- Job: keep the upper and lower skins of a small aircraft's wing from buckling between two spars, in pulls up to 4 g and under the lift rotors' full torque. It carries no wing bending.
- Datum: x forward from the trailing edge, y outward from the centre line, z up from the chord plane.
- Spars stand at x = 234 and x = 106. The web stands at x = 178.
- The skins are lined with 1.5 mm foam. Their lined inner faces there are at z = 36.4 and z = -8.0.
- Ribs 1.5 mm thick cross at y = 75, 250 and 425. Each is slotted from below up to z = 14.1.
- Thicker ribs close the bay, with faces at y = 35.6 and y = 455.4.
- A 40 mm tube runs past, its axis at x = 204.
- One on each side of the aircraft; 20 a year. Every gram counts.

The web only has to hold two skins straight and apart, so I cut it from 1.5 mm rigid core foam. At 150 kg/m³ it weighs about 4 g.

It splits a 128 mm field of skin into 56 and 72 mm. Buckling stress goes with one over width squared, so even the wider field stands about (128/72)² = 3.2 times as much.

The web is about 44 mm tall, which leaves a thin glue line at both skins. Three slots, 1.7 mm wide, run from z = 14 up through the top edge and interlock with the ribs' lower slots. One piece therefore passes all three ribs. At 417.8 mm long it stops 1 mm short of the thick ribs at both ends.

A laser cuts the whole outline from flat sheet. Turned end for end, the same piece fits the other side.

CAD program (FreeCAD, mm):

```python
"""Centre web. Here x = 0 is its middle plane, which stands at x = 178 in the wing; y and z are the wing's own."""

import math
import FreeCAD as App
import Part
from FreeCAD import Vector

UP, DOWN = 1, -1
SKIN = 0.4
LINER = 1.5
BOND = 0.15                     # glue line
SEAM = 0.1                      # glue line in slots and at butt joints
LINED = SKIN + LINER + 2 * BOND     # from a wing's surface to its ribs and spars
EDGE = 0.8                      # half the trailing edge's thickness
THIN_PLY, PLY, THICK_PLY = 1.5, 3, 4    # aircraft plywood
CHORD = 370
CAMBER, THICKNESS = 0.04, 0.15  # NACA 4415
SPAR_Z = 14
WEB_X = 178
CENTRE_RIBS = (-425, -250, -75, 75, 250, 425)
POD_BOLT_PITCH = 36
BOOM_BOLT_PITCH = 24
HARDPOINT_RIM = 13.5
BOOM_Y = 485


def foil_z(u, side):
    half = 5 * THICKNESS * (0.2969 * u ** 0.5 - 0.126 * u - 0.3516 * u ** 2 + 0.2843 * u ** 3 - 0.1036 * u ** 4)
    mean = CAMBER * (1 - ((u - 0.4) / (0.4 if u < 0.4 else 0.6)) ** 2)
    return CHORD * (mean + side * half) + side * EDGE * u


def foil_slope(x, side):
    u = 1 - x / CHORD
    return math.atan2(foil_z(u, side) - foil_z(u + 1e-9, side), 1e-9 * CHORD)


def height(x, side, inset):
    """z of the upper or lower surface, or of a surface inset from it."""
    return foil_z(1 - x / CHORD, side) - side * inset / math.cos(foil_slope(x, side))


def beside(pitch):
    """From the middle of a hardpoint to that of a rib on its side."""
    return pitch / 2 + HARDPOINT_RIM + SEAM + THICK_PLY / 2


def spar(x, y0, y1, ribs=(), inset=LINED):
    """A web between the skins, slotted from above for ribs given as (y, thickness)."""
    def edge(side):
        return side * min(side * height(x + k * THIN_PLY / 2, side, inset) for k in (1, -1))

    top, bottom = edge(UP), edge(DOWN)
    web = Part.makeBox(THIN_PLY, y1 - y0, top - bottom, Vector(-THIN_PLY / 2, y0, bottom))
    for y, thick in ribs:
        width = thick + 2 * SEAM
        web = web.cut(Part.makeBox(2 * THIN_PLY, width, 50, Vector(-THIN_PLY, y - width / 2, SPAR_Z)))
    return web


CENTRE_SLOTS = [(y, THIN_PLY) for y in CENTRE_RIBS]

y0, y1 = beside(POD_BOLT_PITCH) + PLY, BOOM_Y - beside(BOOM_BOLT_PITCH) - PLY

result = spar(WEB_X, y0, y1, CENTRE_SLOTS[3:])
Part.show(result)
```
